- Job: press a box's rigid catch onto a cabinet rail, and give way when the box is pushed off by hand.
- Datum, mm: middle of the seated rail; x across it, y along it.
- It pushes between a seat wall at x -32.5 and the rail's edge, at x -17.5 when seated. The edge comes 1.2 closer to free the catch and 1.8 closer at the stop.
- A hook's wall stands between them: x -23.1 to -21.6, y ±13.5. The spring must pass round it.
- Height under the hook and the seat's lip: 1.7.
- Two screw heads, 5.6 across, at (-27, ±7), can hold the spring's ends in place.
- The case ends at y -17.5 and 16.5; other devices stand there.
- Force: a few newtons seated, 10 to 50 N to free the catch. Working stress limit: 1,350 MPa.
- Cabinet air, -10 to +60 °C. 3,000 pieces a year.

With a wall in the direct path, the spring becomes a flat open ring round it. It is 1.2 mm wire of 301 stainless, which fits under the 1.7 mm gap, formed with four bends in one plane and then stress-relieved.

The front run lies on the rail's edge. Free, it stands 0.75 mm beyond the seated position, and that is the preload. The cross runs pass the hook's ends with 1.7 mm to spare, and the whole ring is 32.8 mm long. Free, that is only 0.1 mm inside the nearer end of the case, so samples must show that it doesn't spread past it when pressed.

From the two ends, 4 mm apart on the seat, the arms slope away at 16 degrees, which leaves the loops room to move back. The bends have a 3.0 mm inside radius, 2.5 times the wire.

I estimate 8 N seated, 20 N to free the catch and 1,330 MPa at the stop, all to be tested. That is close to the limit, and a rail at its widest would exceed it by about 8%, so the first samples must be checked for a set.

The part in CadQuery (millimetres):

```python
"""Clip spring."""

import math
import cadquery as cq

RAIL = 35
SEAT_X = -32.5
WIRE, PRELOAD, LOOP_R, LOOP_Y, END_Y, SLOPE = 1.2, 0.75, 3.6, 15.8, 2, 16
APEX_X, END_X = -RAIL / 2 + PRELOAD - WIRE / 2, SEAT_X + WIRE / 2
LOOP_X = END_X + (LOOP_Y - END_Y) * math.tan(math.radians(SLOPE))  # the sloping arms leave the loops room for the whole stroke

# where the loops meet the sloping arms
dx, dy = math.sin(math.radians(SLOPE)), math.cos(math.radians(SLOPE))
setback = LOOP_R * math.tan(math.radians(90 - SLOPE) / 2)
arm_x, arm_y = LOOP_X - setback * dx, LOOP_Y - setback * dy

path = (
    cq.Workplane("XY")
    .moveTo(END_X, END_Y)
    .lineTo(arm_x, arm_y)
    .tangentArcPoint((LOOP_X + setback, LOOP_Y), relative=False)
    .lineTo(APEX_X - LOOP_R, LOOP_Y)
    .tangentArcPoint((APEX_X, LOOP_Y - LOOP_R), relative=False)
    .lineTo(APEX_X, LOOP_R - LOOP_Y)
    .tangentArcPoint((APEX_X - LOOP_R, -LOOP_Y), relative=False)
    .lineTo(LOOP_X + setback, -LOOP_Y)
    .tangentArcPoint((arm_x, -arm_y), relative=False)
    .lineTo(END_X, -END_Y)
    .wire()
)

result = (
    cq.Workplane(cq.Plane(origin=(END_X, END_Y, 0), xDir=(0, 0, 1), normal=(dx, dy, 0)))
    .circle(WIRE / 2)
    .sweep(path)
)
```
